A small boat carries a launch platform on four 8 mm tube posts tied together by 4 mm tube braces. This part stands the starboard aft post upright on a plywood pad and anchors the lower ends of three braces. Measure from where the post's axis meets the pad. One brace passes 7 mm ahead of the axis at 24 mm height and climbs inboard at 30°. One passes 11.2 mm outboard at 16 mm and climbs forward at 15°. One passes 7 mm aft at 9 mm and runs level inboard. Each ends 6 mm beyond that nearest point. Two 2.2 mm screws go down into the deck 14 mm ahead of the axis, 16 mm outboard and 2 mm inboard. The post brings up to 2 N down, and the braces bring knocks from jetties. Tubes are bonded in. Twenty a year, used in spray.

Three braces at three angles and heights leave no common direction for a drill or a mould to open, so I sinter the part in PA12.

A 10.5 mm column, 30 mm tall and flared at its root, holds the post in an 8.3 mm socket 28.5 mm deep. That depth keeps the post upright while its adhesive sets, and a 1.5 mm floor carries its load. Each brace gets a 6.6 mm sleeve on a short web from the column, bored 4.3 mm and closed at the back, so the tube stops at the right length by itself. All sockets leave 0.15 mm round the tube for adhesive and have a lead-in at the mouth. The thinnest wall is 0.7 mm, where a brace's bore passes the post's.

The base is 26.5 x 26 x 3 mm and reaches outboard and forward to its two 2.4 mm screw holes, clear of the sleeves.

CAD program (build123d, mm):

```python
"""Starboard aft foot."""

import math
from collections import namedtuple
from build123d import *

WATERLINE = 200
WIDE_BOND = 0.15
STARBOARD, PORT = -1, 1
SIDES = (STARBOARD, PORT)
UP = (Align.CENTER, Align.CENTER, Align.MIN)
SMALL_CLEAR = 2.4
LEAD_IN = 0.4
FREEBOARD = 66
HULL_TOP = WATERLINE + FREEBOARD
DECK_T = 2.5
DECK_TOP = HULL_TOP + DECK_T
BLOCK_PITCH = 18
POST_X = 105
POST_Y = (-140, 216)
POST_D = 8
FOOT_T, FOOT_FLOOR, FOOT_H = 3, 1.5, 30  # its socket holds the post upright
FOOT_X, FOOT_Y, FOOT_SCREW_X, FOOT_SCREW_Y = (-7, 19.5), (-18, 8), 7, -14  # x runs inboard on the fore feet and outboard on the aft ones
AFT_PAD_T = 3
BRACE_D = 4
BRACE_TAIL = 6
COLUMN_D, SLEEVE_D, SLEEVE_L, SOCKET_FLOOR = 10.5, 6.6, 9, 1
NEAR, FAR = 7, 11.2  # a brace's distance from the post's axis
CROSS_SLOPE, SIDE_SLOPE, STRUT_SLOPE = 30, 22, 15
CROSS_Z, SIDE_Z, STRUT_Z, TIE_Z = (DECK_TOP + h for h in (27, 14.5, 19, 12))  # where each starts


def mid(span):
    return (span[0] + span[1]) / 2


def extent(span):
    return span[1] - span[0]


def facing(point, direction):
    """A place whose z axis points along direction."""
    return Plane(point, z_dir=direction).location


def patch(x, y, radius=0.0):
    """A rectangle between two pairs of limits."""
    with BuildSketch(mode=Mode.PRIVATE) as sketch:
        with Locations((mid(x), mid(y))):
            Rectangle(extent(x), extent(y))
        if radius:
            fillet(sketch.vertices(), radius)
    return sketch.sketch


def plate(outline, thickness, holes=(), hole_d=0.0):
    with BuildPart() as part:
        extrude(outline, amount=thickness, dir=(0, 0, 1))
        if holes:
            with Locations(*holes):
                Cylinder(hole_d / 2, thickness, align=UP, mode=Mode.SUBTRACT)
    return part.part


def turned(profile):
    """A solid of revolution about z from (radius, z) corners."""
    with BuildPart() as part:
        with BuildSketch(Plane.XZ):
            Polygon(*profile, align=None)
        revolve(axis=Axis.Z)
    return part.part


POSTS = [(side * POST_X, y) for y in POST_Y for side in SIDES]
FOOT_WAYS = [side * end for end in SIDES for side in SIDES]
BLOCK_SCREWS = [(side * BLOCK_PITCH / 2, 0) for side in SIDES]
POST_SPAN, POST_BAY = 2 * POST_X, extent(POST_Y)
CROSS_RISE = POST_SPAN * math.tan(math.radians(CROSS_SLOPE))
SIDE_RISE = POST_BAY * math.tan(math.radians(SIDE_SLOPE))
STRUT_RISE = POST_BAY * math.tan(math.radians(STRUT_SLOPE))
FEET = [Pos(x, y, DECK_TOP + (y > 0) * AFT_PAD_T) for x, y in POSTS]
Brace = namedtuple("Brace", "low high")


def brace(low, high):
    """Where its axis passes the two posts; z runs up the brace."""
    direction = Vector(high) - Vector(low)
    return Brace(facing(low, direction), facing(high, direction))


CROSS_BRACES = [brace((side * POST_X, y + side * NEAR, CROSS_Z), (-side * POST_X, y + side * NEAR, CROSS_Z + CROSS_RISE)) for y in POST_Y for side in SIDES]
SIDE_BRACES = [brace((side * (POST_X + NEAR), POST_Y[0], SIDE_Z), (side * (POST_X + NEAR), POST_Y[1], SIDE_Z + SIDE_RISE)) for side in SIDES]
STRUTS = [brace((side * (POST_X + FAR), POST_Y[1], STRUT_Z), (side * (POST_X + FAR), POST_Y[0], STRUT_Z + STRUT_RISE)) for side in SIDES]
TIE = brace(*[(side * POST_X, POST_Y[1] + NEAR, TIE_Z) for side in SIDES])
BRACES = [*CROSS_BRACES, *SIDE_BRACES, *STRUTS, TIE]


def sleeve(blind):
    """Round a brace along z; a blind one is its socket and its stop."""
    back = BRACE_TAIL + SOCKET_FLOOR if blind else SLEEVE_L / 2
    return turned([(0, -back), (SLEEVE_D / 2, -back), (SLEEVE_D / 2, SLEEVE_L / 2), (0, SLEEVE_L / 2)])


def sleeve_bore(blind):
    """With a lead-in at the upper mouth, from where the brace comes; to be subtracted."""
    r, mouth = BRACE_D / 2 + WIDE_BOND, SLEEVE_L / 2
    back = BRACE_TAIL if blind else 2 * SLEEVE_L
    return turned([(0, -back), (r, -back), (r, mouth - LEAD_IN), (r + LEAD_IN, mouth), (r, mouth + LEAD_IN), (r, 2 * SLEEVE_L), (0, 2 * SLEEVE_L)])


def fitting(body, origin, mouth, depth):
    """Gives a foot or a cap its sleeve for each brace that meets it, and the post's socket, which ends at depth from its mouth."""
    ends = [(origin.inverse() * place, place is each_brace.low) for each_brace in BRACES for place in each_brace]
    ends = [(place, blind) for place, blind in ends if place.position.length < 2 * FOOT_H]
    r = POST_D / 2 + WIDE_BOND
    with BuildPart() as part:
        add(body)
        for place, blind in ends:
            x, y, z = place.position
            with Locations(facing((0, 0, z), (x, y, 0))):
                Cylinder(BRACE_D / 2 + 0.5, math.hypot(x, y), align=UP)
            with Locations(place):
                add(sleeve(blind))
        for place, blind in ends:
            with Locations(place):
                add(sleeve_bore(blind), mode=Mode.SUBTRACT)
        with Locations(mouth):
            add(turned([(0, 0), (r + LEAD_IN, 0), (r, -LEAD_IN), (r, -depth), (0, -depth)]), mode=Mode.SUBTRACT)
    return part.part


n = 2

way = FOOT_WAYS[n]
screws = [(way * FOOT_SCREW_X + x, FOOT_SCREW_Y) for x, y in BLOCK_SCREWS]
with BuildPart() as foot:
    add(plate(patch(sorted(way * x for x in FOOT_X), FOOT_Y, 4), FOOT_T, screws, SMALL_CLEAR))
    Cylinder(COLUMN_D / 2, FOOT_H, align=UP)
    with Locations((0, 0, FOOT_T)):
        Cone(COLUMN_D / 2 + 1.5, COLUMN_D / 2, 2, align=UP)

result = fitting(foot.part, FEET[n], Pos(0, 0, FOOT_H), FOOT_H - FOOT_FLOOR)
```
